- In a wheel hub gear, it holds the outer ends of three fixed planet pins and a stub pin for the wheel's outboard bearing. It doesn't turn.
- Datum: flat face of the gear plate, z outwards along the wheel axis.
- Planet pins: 5 mm across, 19.5 from the axis at 0, 120 and 240 degrees, ends at z 12.8. They slide in at assembly.
- Planets: 32.5 across the teeth. Their bushes end at z 9 and need a thrust face with 0.2 mm of play.
- Screws: three of 2.9 mm, 30.5 from the axis at 60, 180 and 300 degrees, pulling down on the datum face.
- A toothed ring turns outside, 69.6 across its tips, z 1 to 9. It is fixed in the hub, and slides on over this part from outside once the part is screwed down.
- Stub pin: 7.98 across, 12 long, z 10 to 22. Its bearing starts at z 16.5 and needs 1 mm of float.
- Loads: 127 N on each planet pin, shared with the gear plate; 187 N on the bearing.
- Oily, closed space. 240,000 a year.

The four pins must stand true to each other, or the gears bind. The part is therefore die-cast in A380 close to shape, and all four pin holes are reamed in one set-up.

A plate 3 mm thick spans the planets. Three ears carry posts that stand on the datum face between the planets, so the screws clamp metal on metal and the plate can't squeeze the gears. The posts are 8 mm across at the top: they clear the planets by 6.5 mm but the ring's teeth by only 0.3 mm, so their place matters.

The ring must also slide on over the ears. If these ended 4.3 mm beyond the screws' centres, their corners would reach 34.92 mm from the axis, 0.12 mm further than the tips of its teeth, and the ring would jam. The ears are therefore drawn in by 0.5 mm: their corners reach 34.42 mm and clear the teeth by 0.38 mm. The posts stand 0.2 mm beyond the ears' ends, and so remain the nearest to the ring.

Raised pads about 9 mm across face the planet bushes at z 9.2, which gives the 0.2 mm of play. The planet pins slide into 5 mm holes.

The stub pin is pressed into a central boss 14.4 mm across, which guides it over 5.5 mm. The boss ends at z 15.5, 1 mm short of the bearing, for the float. The 187 N acts only 3.5 mm beyond it, a moment of 0.65 N m.

The part in build123d (millimetres):

```python
"""Pin carrier. Z runs outwards along the wheel axis, and the datum face lies at z = 62 (GEAR_FLOOR)."""

import math
from build123d import *

DRAFT = 1  # degrees, where a call gives no other; all of this part's do
CAST_DRAFT = 2  # degrees, on the posts
CLEAR = {2.9: 3.3, 3.5: 3.9, 4.2: 4.6, 3: 3.4, 4: 4.5}


def tan(degrees):
    return math.tan(math.radians(degrees))


def polar(radius, degrees):
    return radius * math.cos(math.radians(degrees)), radius * math.sin(math.radians(degrees))


def around(radius, count, start=0):
    return [polar(radius, start + k * 360 / count) for k in range(count)]


SHELL_END = 78.5
GEAR_FLOOR = 62
MODULE = 0.5
SUN = 15
PLANET = 63
PLANETS = 3
GEAR_W = 8
PIN_PRESS = 0.03
PLANET_R = MODULE * (SUN + PLANET) / 2
PLANET_PIN_D = 5
GEAR_Z = GEAR_FLOOR + 1
PIN_CARRIER_Z = 72
GEAR_POST_R = 30.5
EAR_R = GEAR_POST_R - 0.5  # the ears are drawn in, so that the ring gear slides on over their corners
PLANET_FLOAT = 0.2
GEAR_POSTS = around(GEAR_POST_R, PLANETS, 60)
SHAFT_D = 8
STUB_PIN_D, STUB_FLOAT = SHAFT_D - 0.02, 1  # the inboard bearing locates the hub, and the outboard one floats on this pin


def moved_in(corners, insets):
    """The outline (x, y, corner radius) with each side moved inward: one figure, or a pair for the two ends of each side."""
    points = [Vector(c[0], c[1]) for c in corners]
    sides = list(zip(points, points[1:] + points[:1]))
    hand = math.copysign(1, sum(a.cross(b).Z for a, b in sides))
    insets = insets if isinstance(insets, list) else [(insets, insets)] * len(sides)
    normals = [Vector(0, 0, hand).cross(b - a).normalized() for a, b in sides]
    lines = [(a + n * i, b + n * j) for (a, b), n, (i, j) in zip(sides, normals, insets)]
    out = []
    for k, corner in enumerate(corners):
        (a, b), (c, d) = lines[k - 1], lines[k]
        turn = (b - a).cross(d - c).Z
        meet = a + (b - a) * ((c - a).cross(d - c).Z / turn)
        radius = corner[2] if len(corner) > 2 else 0
        shrink = min(insets[k - 1][1], insets[k][0], key=abs) * math.copysign(1, turn * hand)
        out.append((meet.X, meet.Y, max(radius - shrink, 0.4) if radius else 0))
    return out


def outline(corners, z=0):
    """A closed wire at height z through (x, y, corner radius)."""
    points, turns = [Vector(c[0], c[1], z) for c in corners], []
    for k, p in enumerate(points):
        radius = corners[k][2] if len(corners[k]) > 2 else 0
        u, v = (points[k - 1] - p).normalized(), (points[(k + 1) % len(points)] - p).normalized()
        half = math.radians(u.get_angle(v)) / 2
        reach = radius / math.tan(half)
        turns.append((p + u * reach, p + (u + v).normalized() * (radius / math.sin(half) - radius), p + v * reach) if radius else (p,))
    edges = []
    for turn, following in zip(turns, turns[1:] + turns[:1]):
        edges += [Edge.make_three_point_arc(*turn)] if len(turn) > 1 else []
        edges.append(Edge.make_line(turn[-1], following[0]))
    return Wire(edges)


def tiers(*levels):
    """A solid ruled through outlines: (corners, z) or (corners, z, inset)."""
    return Solid.make_loft([outline(moved_in(c, inset[0]) if inset else c, z) for c, z, *inset in levels], ruled=True)


def prism(corners, z0, z1, draft=DRAFT, inset=0):
    """An outline at z0 drawn to z1, narrowing by its draft on the way."""
    if not draft:
        return Solid.extrude(Face(outline(moved_in(corners, inset), z0)), (0, 0, z1 - z0))
    return tiers((corners, z0, inset), (corners, z1, inset + abs(z1 - z0) * tan(draft)))


def peg(d, z0, z1, at=(0, 0), draft=DRAFT):
    """A round post of diameter d at z0, narrowing by its draft toward z1."""
    base = Plane((at[0], at[1], z0), x_dir=(1, 0, 0), z_dir=(0, 0, z1 - z0))
    height = abs(z1 - z0)
    return Solid.make_cone(d / 2, d / 2 - height * tan(draft), height, base) if draft else Solid.make_cylinder(d / 2, height, base)


def bore(d, z0, z1, at=(0, 0)):
    return peg(d, z0, z1, at, 0)


def spun(shape, count, start=0):
    return [Rot(0, 0, start + k * 360 / count) * shape for k in range(count)]


def trefoil(radius, z0, z1, ear_r, start, ear_d=9):
    return [peg(2 * radius, z0, z1, draft=3), *spun(prism([(radius - 8, -ear_d), (ear_r + ear_d / 2, -ear_d / 2, 2), (ear_r + ear_d / 2, ear_d / 2, 2), (radius - 8, ear_d)], z0, z1, 3), 3, start)]


def thrust_pads(root, face):
    """The planets' oiled bushes run against them."""
    return [peg(9.4, root, face, at, 10) for at in around(PLANET_R, PLANETS)]


cast = False

z, top = PIN_CARRIER_Z, SHELL_END - STUB_FLOAT
with BuildPart() as carrier:
    add(trefoil(26.5, z, z + 3, EAR_R, 60, 8.6))
    add([peg(8, z, GEAR_FLOOR, at, CAST_DRAFT) for at in GEAR_POSTS] + [peg(14.4, z + 2, top, draft=3), *thrust_pads(z, GEAR_Z + GEAR_W + PLANET_FLOAT)])
    add([peg(CLEAR[2.9] + 0.7, GEAR_FLOOR - 0.1, z + 3.1, at, 1.5) for at in GEAR_POSTS], mode=Mode.SUBTRACT)
    add(peg(SHAFT_D - 0.6, z - 0.1, SHELL_END + 0.1, draft=3) if cast else bore(STUB_PIN_D - PIN_PRESS, z, top), mode=Mode.SUBTRACT)
    if not cast:
        add([bore(PLANET_PIN_D, z - 1, z + 3, at) for at in around(PLANET_R, PLANETS)], mode=Mode.SUBTRACT)

result = carrier.part
```
